Design the lower half of a water tank that slides into the back of a round floor robot. Datum: robot centre on the floor; x right, y ahead, z up, in mm.

- With its welded top, which begins at z 73, it holds 350 ml.
- Bay: floor at z 47; front wall at y -93.6 for x within ±96, stepping to y -87.8 beyond ±104; ends radial, 33 degrees behind the x axis. The robot's skin has a radius of 175.
- A bought valve, 9 across, is glued into the front wall at x -113, z 55.5.
- To hold the tank, the deck above (underside z 73) has windows 9 wide at x ±117, from y -75.5 to -71. Slots 2.8 high lead to them under the deck.
- It pulls straight out to the rear by hand with 10 to 30 N, filled and often wet.
- 300,000 a year.

Water, a welded joint and two snaps all point to ABS: it welds well and bends enough for a latch. The tank is moulded open side up. Its walls are 2.5 mm and lean 0.55 degrees, so the core draws straight out and the rim is a flat face for the weld. The floor, which rests on the bay, is 2 mm.

The body follows the bay with 0.4 mm of play at the front and the ends. Inside it is 24 mm deep over about 15,600 mm², which is 374 ml before finger hollow, valve and filler. The lower corners of both ends are rounded.

Two tongues, 8 mm wide and 1.6 mm thick, run forward under the deck. A 0.8 mm barb on each rises into its window. The tongue bends over about 13 mm, so the strain is 1.5 x 1.6 x 0.8 / 13² = 1.1%. The barb's holding face slopes at 45 degrees, so a pull of roughly 20 N frees both, to be confirmed by test.

Slides form the valve's hole and five shallow grip grooves at the back. The finger hollow below them is open downward and to the rear, so it draws with the lower half of the mould.

Wet fingers need an upright face to pull on. The grooves are at most 0.6 mm deep and lie in the face that is pulled away, so they only steady a thumb. The top's shallow hollow, made for lifting the robot's lid, mostly slopes at 28 degrees, and a wet finger slides up it. So this half has a hollow of its own at the middle of the back, 40 mm wide and 17 mm from front to back. Two fingers enter through an opening 15 mm high and curl up behind a lip of the rear wall. The lip's inner face is upright and 7 mm high, so the pull doesn't hang on friction.

With its walls of 2 mm the hollow takes 44 x 19 x 22 mm, or 18 ml, which leaves 356 ml before valve and filler. These take about 4 ml, so the tank holds 352 ml. A floor of 2.5 mm would cost 8 ml more and miss the 350 ml. The valve's supplier is asked for a pick-up 0.5 mm longer, to reach the thinner floor; without it about 8 ml more stays in the tank.

The part in CadQuery (millimetres):

```python
"""Tank."""

import math
import cadquery as cq

STEEP = 0.55  # draft of tall walls and polished faces
BOND = 0.06  # play of a glued seat
BODY_R = 175
PANEL_R = 163
TANK_ANGLE, TANK_Z, TANK_SEAM_Z, TANK_CORNER = 33.2, 47, 73, 6
TANK_FRONT_Y = -94
TANK_WALL = 2.5
TANK_FLOOR = 2  # also the walls of the finger hollow
HOLLOW_W, HOLLOW_Y, HOLLOW_TOP, LIP_Z = 40, -155, 69, 62  # room for two fingers; the lip hangs from the hollow's top down to LIP_Z
TANK_CATCHES, TONGUE_W, TONGUE_T = [(-117, -75.5), (117, -75.5)], 8, 1.6
VALVE_X, VALVE_Z, VALVE_D = -113, 55.5, 9

SLOPE = math.tan(math.radians(STEEP))


def polar(r, angle, centre=(0, 0)):
    return centre[0] + r * math.cos(math.radians(angle)), centre[1] + r * math.sin(math.radians(angle))


TANK_END = polar(PANEL_R - 2, -TANK_ANGLE)


def figure(half, z, grow=0):
    """A symmetrical outline at height z, from the points of its right half."""
    points = [(-x, y) for x, y in half] + half[::-1]
    outline = cq.Workplane("XY", origin=(0, 0, z)).polyline(points).close()
    return outline.offset2D(grow, "intersection") if grow else outline


def cone(r0, r1, z0, z1):
    return cq.Workplane(obj=cq.Solid.makeCone(r0, r1, z1 - z0, cq.Vector(0, 0, z0), cq.Vector(0, 0, 1)))


def tank_body(grow, floor, top, radius):
    """The room of the tank, grown or shrunk, with the rounded lower corners of its two ends."""
    lean = (top - TANK_Z) * SLOPE
    ends = [TANK_END, polar(215, -TANK_ANGLE), (180, -200)]
    body = (
        figure(ends, top, grow + lean)
        .extrude(floor - top, taper=STEEP)
        .intersect(cone(radius + (floor - TANK_Z) * SLOPE, radius + lean, floor, top))
        .faces("<Z")
        .edges("%LINE and (not |X)")
        .fillet(TANK_CORNER + grow)
    )
    # the middle of the front stands back, with sloping shoulders
    shoulder = [(2 * 104 - 96, 2 * TANK_END[1] - TANK_FRONT_Y), (96, TANK_FRONT_Y)]
    recess = figure(shoulder, TANK_Z, -grow).extrude(top + 1 - TANK_Z, taper=STEEP)
    return body.cut(recess)


def hollow_block(top, grow=0):
    """It runs out through the rear wall."""
    back = -BODY_R - 5
    return (
        cq.Workplane("XY", origin=(0, (back + HOLLOW_Y) / 2, TANK_Z))
        .rect(HOLLOW_W + 2 * grow, HOLLOW_Y - back + 2 * grow)
        .extrude(top - TANK_Z, taper=STEEP)
    )


def finger_hollow():
    """Open below and behind; above the opening the rear wall stays as a lip."""
    r = BODY_R - 0.5 - TANK_WALL
    room = hollow_block(HOLLOW_TOP).intersect(cone(r, r - (HOLLOW_TOP - TANK_Z) * SLOPE, TANK_Z, HOLLOW_TOP))
    return hollow_block(LIP_Z).union(room)


def grip_grooves():
    """They steady the thumb; the fingers pull on the lip of the hollow."""
    return (
        cq.Workplane("XZ", origin=(0, -BODY_R + 0.9, 0))
        .pushPoints([(0, 63.5 + 1.9 * k) for k in range(5)])
        .slot2D(20, 1)
        .extrude(1.9)
    )


def make_tank():
    tank = tank_body(0, TANK_Z, TANK_SEAM_Z, BODY_R - 0.5)
    tank = tank.cut(tank_body(-TANK_WALL, TANK_Z + TANK_FLOOR, TANK_SEAM_Z, BODY_R - 0.5 - TANK_WALL))

    # the hollow's walls, rooted in the rear wall
    root = cq.Workplane("XY", origin=(0, 0, TANK_Z)).circle(BODY_R + 0.5 - TANK_WALL).extrude(TANK_SEAM_Z - TANK_Z)
    tank = tank.union(hollow_block(HOLLOW_TOP + TANK_FLOOR, TANK_FLOOR).intersect(root))
    tank = tank.cut(finger_hollow()).cut(grip_grooves())

    for x, y in TANK_CATCHES:
        z = TANK_SEAM_Z  # a tongue runs under the shell's deck, and its barb rises into a window
        tongue = [(TANK_END[1] - 1, z), (y, z), (y + 0.8, z + 0.8), (y + 1.4, z + 0.8), (y + 4, z - 0.4), (y + 4, z - TONGUE_T), (TANK_END[1] - 1, z - TONGUE_T)]
        tank = tank.union(cq.Workplane("YZ", origin=(x - TONGUE_W / 2, 0, 0)).polyline(tongue).close().extrude(TONGUE_W))

    valve = (
        cq.Workplane("XZ", origin=(VALVE_X, TANK_END[1] + 1, VALVE_Z))
        .circle((VALVE_D + BOND) / 2)
        .extrude(TANK_WALL + 2)
    )
    return tank.cut(valve)


result = make_tank()
```
